A universal joint between a cylinder and a platform's deck needs two forks round one cross. One design must serve both ends: 600 a year.

Datum: centre of the mounting face; x runs along the pin.
- Mounting: four M8 screws at (±24, ±31.5). A 6 mm driver bit must pass straight through at (±31.5, ±24).
- Deck end: two 6 mm dowels stand out 6 mm at x = ±35. Their pitch may be 0.5 mm off.
- Cylinder end: a 55 mm bearing ring stands 1.8 mm above the mounting face and must be centred. The screws clamp it, so the cylinder's flange stays 0.2 mm clear of the mounting face. A 39 mm washer turns within it, up to 7.8 mm high.
- Cross: sealed needle cups, 30 mm across, lie 28 to 40 mm from the centre on each side, pressed in and held by bore circlips 1.2 mm thick.
- The opposite fork swings 32° either way about both pins.
- Loads: up to 8 kN along the cylinder in an emergency stop, 590 N sideways.

Two ears on a shaped flange would waste most of a billet, and 600 a year pays for a wax tool, so I choose investment casting in 42CrMo4. Only the flange face with its recesses, the holes and the ear bores are machined.

The pin sits 58 mm above the face. At 32° the opposite ear then passes the flange's raised middle with about 5 mm to spare. The ears are 11.5 mm thick and 40 mm wide, which leaves 5 mm beside each cup. At 4 kN per ear that is about 35 MPa in a straight pull. A 12 mm radius leads each ear into the 10 mm flange. Bending asks more: at 32° the deck's fork gets 8 kN × sin 32° = 4.2 kN along its pin, all of it on one ear. Where the radius ends, 36 mm from the pin, the section of 40 x 11.5 mm (882 mm³) then sees about 173 MPa. Quenched and tempered, 42CrMo4 yields above 500 MPa.

The underside has a 55 mm recess, 1.8 mm deep, to centre on the bearing and clamp its ring, and a 44 mm one, 9 mm deep, for the washer. The flange rises to 15 mm there, so 6 mm of metal remains over the middle and 4.3 mm at the recess's rim. One dowel enters a round hole, the other a slot that takes the pitch error. Both ears are bored in line and grooved for the circlips. Four 7.5 mm holes pass the driver.

CAD program (build123d, mm):

```python
"""Yoke."""

from build123d import *

CLEAR = {4: 4.5, 5: 5.5, 6: 6.6, 8: 9}
LEAD_IN = 0.5  # chamfer of bores and spigots
DOWEL_D = 6
DOWEL_OUT = 6
DOWEL_FREE = DOWEL_D + 0.02
DOWEL_DRILL = 5.8
DOWEL_ROOM = 1
DOWEL_SLOT = (DOWEL_D + 1.05, DOWEL_D + 0.05)
DOWEL_MOUTH = 1.5  # lead-in of the dowels' hole and slot
SWIVEL = dict(bore=30, pitch=42.1, outside=55, width=10, roller=3.8, groove=(2.5, 0.7), hole=1.5, seal=(39.7, 1))  # crossed roller bearing, sealed on both sides
FLANGE_T = 12  # this and the next three: the cylinder's flange, which holds the bearing
FLANGE_LIP = 4
FLANGE_BORE = 44
FLANGE_GAP = 0.2
YOKE_H, YOKE_BASE, YOKE_LUG_R, YOKE_WAIST = 58, 10, 8, 34
YOKE_HOLES = [(sx * 24, sy * 31.5) for sx in (-1, 1) for sy in (-1, 1)]
ACCESS_D = 7.5  # in line with the opposite fork's screws: a straight 6 mm hexagon bit passes
EAR_R, EAR_IN, EAR_OUT, EAR_BOSS, EAR_ROUND, EAR_ROOT = 20, 30, 41.5, 44, 1.5, 12
EAR_BOSS_R, EAR_BOSS_ROOT = 17.5, 0.8
YOKE_HUMP_D, YOKE_HUMP = 56, 15
YOKE_DOWELS = [(-35, 0), (35, 0)]
YOKE_PILOT, YOKE_ROOM = SWIVEL["width"] + FLANGE_LIP - FLANGE_T - FLANGE_GAP, 9  # recesses for the swivel
CUP_D = 30
CUP_OUT = 40
CUP_SEAT = CUP_D - 0.04  # the cups are pressed in
CUP_GROOVE = (31.4, 1.3)
LOW = (Align.CENTER, Align.CENTER, Align.MIN)
FLIP = Rot(180, 0, 0)
TABLE_JOINT_HOLES = [(y, x) for x, y in YOKE_HOLES]


def places(points, z, up=True):
    """Places on a face at height z that looks up or down."""
    return [Pos(x, y, z) if up else Pos(x, y, z) * FLIP for x, y in points]


def dowel_seats(hole, slot):
    """What is cut out of a face on z = 0 for a pair of dowels along x: a round hole and a slot, each with its lead-in."""
    length, width = DOWEL_SLOT
    with BuildPart() as seats:
        with Locations(hole):
            Cylinder(DOWEL_FREE / 2, DOWEL_OUT + DOWEL_ROOM, align=LOW)
            Cone(DOWEL_FREE / 2 + DOWEL_MOUTH, DOWEL_FREE / 2, DOWEL_MOUTH, align=LOW)
        for mouth, depth, taper in ((0, DOWEL_OUT + DOWEL_ROOM, 0), (DOWEL_MOUTH, DOWEL_MOUTH, 45)):
            with BuildSketch():
                with Locations(slot):
                    SlotOverall(length + 2 * mouth, width + 2 * mouth)
            extrude(amount=depth, taper=taper)
    return seats.part


def yoke_casting(stock=0):
    """The yoke before it is machined, with that much stock under its flange."""
    lug_x, lug_y = YOKE_HOLES[-1]
    with BuildPart() as yoke:
        with BuildSketch(Plane.XY.offset(-stock)) as flange:
            with BuildLine():
                side = Line((EAR_OUT, 0), (EAR_OUT, EAR_R))
                lug = CenterArc((lug_x, lug_y), YOKE_LUG_R, 40, 80)
                Line(side @ 1, lug @ 0)
                TangentArc((0, YOKE_WAIST), lug @ 1, tangent=(1, 0))
                Polyline((0, YOKE_WAIST), (0, 0), side @ 0)
            make_face()
            mirror(about=Plane.XZ)
            mirror(about=Plane.YZ)
        extrude(amount=stock + YOKE_BASE)
        with Locations((0, 0, YOKE_BASE)):
            Cone(YOKE_HUMP_D / 2, EAR_R + 1, YOKE_HUMP - YOKE_BASE, align=LOW)
        add([yoke_ear(), mirror(yoke_ear(), Plane.YZ, mode=Mode.PRIVATE)])
    return yoke.part


def yoke_ear():
    root = EAR_IN - EAR_ROOT
    with BuildPart() as ear:
        with BuildSketch(Plane.XZ) as side:  # the ear sweeps into the flange
            Polygon((root - 1, 0), (EAR_OUT, 0), (EAR_OUT, YOKE_H + EAR_R), (EAR_IN, YOKE_H + EAR_R), (EAR_IN, YOKE_BASE), (root - 1, YOKE_BASE), align=None)
            fillet(side.vertices().sort_by_distance((EAR_IN, YOKE_BASE))[0], EAR_ROOT)
        extrude(amount=EAR_R, both=True)
        with BuildSketch(Plane.YZ):
            SlotCenterToCenter(2 * YOKE_H, 2 * EAR_R, rotation=90)
        extrude(amount=EAR_OUT, mode=Mode.INTERSECT)
        outer = ear.faces().sort_by(Axis.X)[-1]
        fillet([e for e in outer.edges() if e.center().Z > 1], EAR_ROUND)
        with Locations(Pos(EAR_OUT, 0, YOKE_H) * Rot(0, 90, 0)):
            Cylinder(EAR_BOSS_R, EAR_BOSS - EAR_OUT, align=LOW)
        fillet([e for e in ear.edges().filter_by(GeomType.CIRCLE) if abs(e.radius - EAR_BOSS_R) < 0.01 and e.center().X < EAR_BOSS - 1], EAR_BOSS_ROOT)
    return ear.part


CUP_GROOVE_X = CUP_OUT + CUP_GROOVE[1] / 2

with BuildPart() as yoke:
    add(yoke_casting())
    with Locations(FLIP):  # centres on the swivel bearing and clears its clamp washer
        Hole(SWIVEL["outside"] / 2, YOKE_PILOT)
        Hole(FLANGE_BORE / 2, YOKE_ROOM)
    chamfer(yoke.faces().sort_by(Axis.Z)[0].inner_wires()[0].edges(), LEAD_IN)
    with Locations(*places(YOKE_HOLES, YOKE_BASE)):
        Hole(CLEAR[8] / 2)
    with Locations(*places(TABLE_JOINT_HOLES, YOKE_BASE)):
        Hole(ACCESS_D / 2)
    add(dowel_seats(*YOKE_DOWELS), mode=Mode.SUBTRACT)
    with Locations(*places(YOKE_DOWELS[:1], 0, up=False)):
        Hole(DOWEL_DRILL / 2, DOWEL_OUT + 2 * DOWEL_ROOM)
    with Locations(*[Pos(s * EAR_BOSS, 0, YOKE_H) * Rot(0, s * 90, 0) for s in (-1, 1)]):
        CounterSinkHole(CUP_SEAT / 2, CUP_SEAT / 2 + LEAD_IN, EAR_BOSS, 90)
        with Locations((0, 0, CUP_GROOVE_X - EAR_BOSS)):
            Cylinder(CUP_GROOVE[0] / 2, CUP_GROOVE[1], mode=Mode.SUBTRACT)

result = yoke.part
```
